A battery module has a white plastic front with a raised vertical ridge. This part gives the ridge its accent colour, which changes from dealer to dealer. Heights count from the front's face.

- Lies in a groove over the ridge: 10.4 mm wide at the foot, 10.8 at the crest. The groove's floor is 11 mm up and the ridge's crest 13.
- Wraps both ends of the ridge. The groove's end faces are 233.8 mm apart at the foot; the finished ridge is 237.8 mm long at the crest.
- Each end face has a pocket 0.8 mm deep, from the front's face up to 3.1 mm.
- Flush with the ridge, no visible fastener, fitted by hand from the front.
- Daylight and damp; flame-retardant to V-0.
- 30,000 a year in all colours.

The pockets at the ridge's ends invite a snap fit, so the strip is a long, flat staple: a 2 mm web with a 2 mm return at each end. It is 10 mm wide, which leaves 0.2 mm a side at the groove's foot.

Each return carries a 0.5 mm barb whose catching face sits 3 mm up, 0.1 below the pocket's upper face. From there to the web the return has 8 mm to bend. If the web were rigid, the strain would be 1.5 x 2 x 0.5 / 8² = 2.3%. The long web bows too, so the real figure is lower; the snap is still to be tested. A 0.6 mm barb would make it 2.8%, but PC-ABS bears only about 2.5% once, and I can't count on the bowing: the web bows towards the ridge, which lies just 0.1 mm beneath it as the barb catches.

In a sharp inner corner between return and web the strain would peak well above this sum. That corner therefore has a 1 mm radius, half the return's thickness. It takes away most of the peak; the snap test must show that the return bears the rest. To make room for the radius, I ask the front's designer for a 1 mm chamfer on the ridge's edge beneath it, at both ends of the groove's floor. Left sharp, that edge would hold the web up by more than the 0.1 mm that the barbs have to spare.

The material is V-0 PC-ABS, coloured through and UV-stabilised, so a new colour is only a new batch. I mould the strip lying on its side. The barbs then draw straight out without slides, and half a degree of draft runs across the 10 mm width. The outer corners are rounded to 1.5 mm.

The part in FreeCAD (millimetres):

```python
"""Strip. Wraps the ridge; a barb on each return snaps into the front cover.

Drawn lying on its side, as it is moulded: x runs along the ridge from its middle,
y is the height from the front's face, and z runs across the strip's width.
"""

from math import hypot, radians, sqrt, tan

import FreeCAD as App
import Part
from FreeCAD import Vector

HEIGHT = 240
FRONT_T = 17
DRAFT = 1
FRONT_H = HEIGHT - 1.2  # the front's height; modules are stacked, and their fronts must not touch
RIDGE_H = 13
STRIP_W, STRIP_T, STRIP_PLAY = 10, 2, 0.2
BARB, BARB_Z = 0.5, 3
STRIP_END = FRONT_H / 2 - (FRONT_T + RIDGE_H) * tan(radians(DRAFT))
ROUND = 1.5
ROOT_R = 1  # inside, where return and web meet; the ridge's edge needs a 1 mm chamfer to clear it

leg = STRIP_END - STRIP_T
inset = STRIP_W * tan(radians(DRAFT / 2))  # how far the draft draws the sides in at the top
rise = BARB_Z - 0.6 - STRIP_PLAY  # height of the barb's slope
slope = hypot(BARB, rise)

# The half at x > 0: each corner at z = 0 and where the draft takes it at z = STRIP_W.
# The corner above the barb starts sharp and opens into a quarter cone.
half = [
    ((0, RIDGE_H), (0, RIDGE_H - inset)),
    ((STRIP_END - ROUND, RIDGE_H), (STRIP_END - ROUND, RIDGE_H - inset)),
    ((STRIP_END, RIDGE_H - ROUND), (STRIP_END - inset, RIDGE_H - ROUND)),
    ((STRIP_END, STRIP_PLAY), (STRIP_END - inset, STRIP_PLAY + inset)),
    ((leg, STRIP_PLAY), (leg + inset * (slope - BARB) / rise, STRIP_PLAY + inset)),
    ((leg - BARB, BARB_Z - 0.6), (leg - BARB + inset, BARB_Z - 0.6 + inset * (slope - rise) / BARB)),
    ((leg - BARB, BARB_Z), (leg - BARB + inset, BARB_Z - inset)),
    ((leg, BARB_Z), (leg, BARB_Z - inset)),
    ((leg, BARB_Z), (leg + inset, BARB_Z)),
    ((leg, RIDGE_H - STRIP_T - ROOT_R), (leg + inset, RIDGE_H - STRIP_T - ROOT_R)),
    ((leg - ROOT_R, RIDGE_H - STRIP_T), (leg - ROOT_R, RIDGE_H - STRIP_T + inset)),
    ((0, RIDGE_H - STRIP_T), (0, RIDGE_H - STRIP_T + inset)),
]
low = [Vector(x, y, 0) for (x, y), _ in half]
high = [Vector(x, y, STRIP_W) for _, (x, y) in half]

# Round corners, by the index of their first point: centre and sense of turn
rounds = {
    1: (Vector(STRIP_END - ROUND, RIDGE_H - ROUND, 0), -1),
    7: (Vector(leg, BARB_Z, 0), 1),
    9: (Vector(leg - ROOT_R, RIDGE_H - STRIP_T - ROOT_R, 0), 1),
}


def quarter(start, end, centre):
    """Quarter circle from start to end."""
    middle = centre + (start + end - centre * 2) * (1 / sqrt(2))
    return Part.Arc(start, middle, end).toShape()


faces, bottom, top = [], [], []
for i in range(len(half)):
    j = (i + 1) % len(half)
    if i in rounds:
        centre, turn = rounds[i]
        faces += Part.makeLine(low[i], high[i]).revolve(centre, Vector(0, 0, turn), 90).Faces
        if i != 7:  # corner 7 has no arc at z = 0
            bottom.append(quarter(low[i], low[j], centre))
        top.append(quarter(high[i], high[j], centre + Vector(0, 0, STRIP_W)))
    else:
        faces.append(Part.Face(Part.makePolygon([low[i], low[j], high[j], high[i], low[i]])))
        bottom.append(Part.makeLine(low[i], low[j]))
        top.append(Part.makeLine(high[i], high[j]))
faces += [Part.Face(Part.Wire(bottom)), Part.Face(Part.Wire(top))]

side = Part.Solid(Part.Shell(faces))
strip = side.fuse(side.mirror(Vector(0, 0, 0), Vector(1, 0, 0))).removeSplitter()

result = strip
Part.show(result)
```
